- Floor of a small indoor teaching robot, 60 mm wide and 90 mm long outside. It carries the castor and the controller's mounting plate.
- Datum: x from the centreline, y from the front.
- Side walls, 3 mm thick, outer faces at x ±30: tabs 12.8 mm wide at y 19.3, 45 and 70.7. They hold M2 nuts at x ±28.1, y 6.4 and 83.6.
- End walls, 3 mm thick: tabs 11.9 mm wide at x ±12.
- Castor: M2 screws at (±10, 79).
- Mounting plate, on top: M2 screws at (±16, 46), cable ties at (±14, 56). Two M3 heads, 5.6 mm across and 2.4 mm high, hang from it at (0, 42) and (-3, 70).
- An upright guide's 3 x 12 mm tenon at (22, 72), long side along y.
- Learners may add two 5 mm LEDs and a downward line sensor in front.
- Up to 50 N through the castor.
- 300 a year, no tooling, dry rooms.

Every feature is an opening straight through a flat plate, and there is no tooling, so I laser-cut it from 3 mm MDF, level with the walls' 3 mm tabs.

Notches are 0.1 mm over the finger pitch, which gives each tab 0.2 mm of play. The four 2.2 mm edge holes follow the nuts and leave 0.8 mm of wood outside them.

The two M3 heads get 6.2 mm holes. At 2.4 mm high they stay 0.6 mm inside the underside, so the mounting plate lies flat.

The castor's 50 N enters at x ±10 and runs to the side walls 17 mm away: 25 x 17 = 425 N mm. If only the rear 25 mm of the plate works, less a head hole, that is 425 / 28 = 15 MPa. Thin MDF bears about 23.

The guide's mortise is 3.2 x 12.2 mm. LED holes are 5.2 mm, and the line sensor gets an 11 x 6 mm window with an M3 hole behind it.

The part in FreeCAD (millimetres):

```python
"""Bottom plate."""

import FreeCAD as App
import Part
from FreeCAD import Vector

SHEET = 3
WIDTH = 60
LENGTH = 90
PLAY = 0.2  # of each finger in its gap
FINGER_X = WIDTH / 5
FINGER_Y = LENGTH / 7
M2_HOLE, M3_HOLE = 2.2, 3.2
EDGE_WEB = 0.8  # the least that the beam leaves whole, which sets the box screws 0.4 in from the middle of the side plates
EDGE_SCREW_X = WIDTH / 2 - EDGE_WEB - M2_HOLE / 2
LID_SCREW_Y = (FINGER_Y / 2, LENGTH - FINGER_Y / 2)
LED_X, LED_Y, LED_D = 18, 10, 5.2
LINE_Y, LINE_WINDOW, LINE_SCREW_Y = 9, (11, 6), 17
FLOOR_TIE_X, FLOOR_TIE_Y, FLOOR_TIE_LONG = 14, 56, 6
HEAD_ROOM_D = 6.2
CASTOR_Y = 79
CASTOR_PITCH = 20
CASTOR_SCREWS = ((CASTOR_PITCH / 2, CASTOR_Y), (-CASTOR_PITCH / 2, CASTOR_Y))
BOARD_Y = 56
BOARD_HOLES = ((0, -14), (-3, 14))
MOUNT_SCREWS = ((16, 46), (-16, 46))  # its front; the castor's screws hold its rear
SWITCH_AT = (7.5, 16, 90)
KEY_Y = BOARD_Y + SWITCH_AT[1]
GUIDE_X = 22
GUIDE_TAB = 12
SIDES = (1, -1)  # left, right


def block(x, y, width, length):
    """A block as thick as the sheet, centred on x, y."""
    return Part.makeBox(width, length, SHEET, Vector(x - width / 2, y - length / 2, 0))


def pin(x, y, diameter):
    """A round pin as long as the sheet is thick."""
    return Part.makeCylinder(diameter / 2, SHEET, Vector(x, y, 0))


def slot(x, y, length, width):
    """A block with round ends, long in y."""
    r = width / 2
    h = length / 2 - r
    a, b = Vector(x + r, y - h, 0), Vector(x + r, y + h, 0)
    c, d = Vector(x - r, y + h, 0), Vector(x - r, y - h, 0)
    wire = Part.Wire([
        Part.LineSegment(a, b).toShape(),
        Part.Arc(b, Vector(x, y + length / 2, 0), c).toShape(),
        Part.LineSegment(c, d).toShape(),
        Part.Arc(d, Vector(x, y - length / 2, 0), a).toShape(),
    ])
    return Part.Face(wire).extrude(Vector(0, 0, SHEET))


def lid_outline():
    """The plate with its notches and edge holes: x across, y from the front."""
    outline = block(0, LENGTH / 2, WIDTH, LENGTH)
    cuts = []
    for side in SIDES:
        for y in (0, LENGTH):
            cuts.append(block(side * FINGER_X, y, FINGER_X + PLAY / 2, 2 * SHEET))
        for i in (-1, 0, 1):
            y = LENGTH / 2 + i * 2 * FINGER_Y
            cuts.append(block(side * WIDTH / 2, y, 2 * SHEET, FINGER_Y + PLAY / 2))
        for y in LID_SCREW_Y:
            cuts.append(pin(side * EDGE_SCREW_X, y, M2_HOLE))
    return outline.cut(cuts)


cuts = [pin(side * LED_X, LED_Y, LED_D) for side in SIDES]

# window and screw of a line sensor
window = block(0, LINE_Y, *LINE_WINDOW)
cuts.append(window.makeFillet(1.5, [e for e in window.Edges if e.BoundBox.ZLength > SHEET / 2]))
cuts.append(pin(0, LINE_SCREW_Y, M3_HOLE))

cuts += [slot(side * FLOOR_TIE_X, FLOOR_TIE_Y, FLOOR_TIE_LONG, SHEET) for side in SIDES]
cuts += [pin(x, BOARD_Y + y, HEAD_ROOM_D) for x, y in BOARD_HOLES]  # room for the M3 heads under the mounting plate
cuts += [pin(x, y, M2_HOLE) for x, y in MOUNT_SCREWS + CASTOR_SCREWS]
cuts.append(block(GUIDE_X, KEY_Y, SHEET + PLAY, GUIDE_TAB + PLAY))  # mortise of the upright guide

plate = lid_outline().cut(cuts)

result = plate
Part.show(result)
```
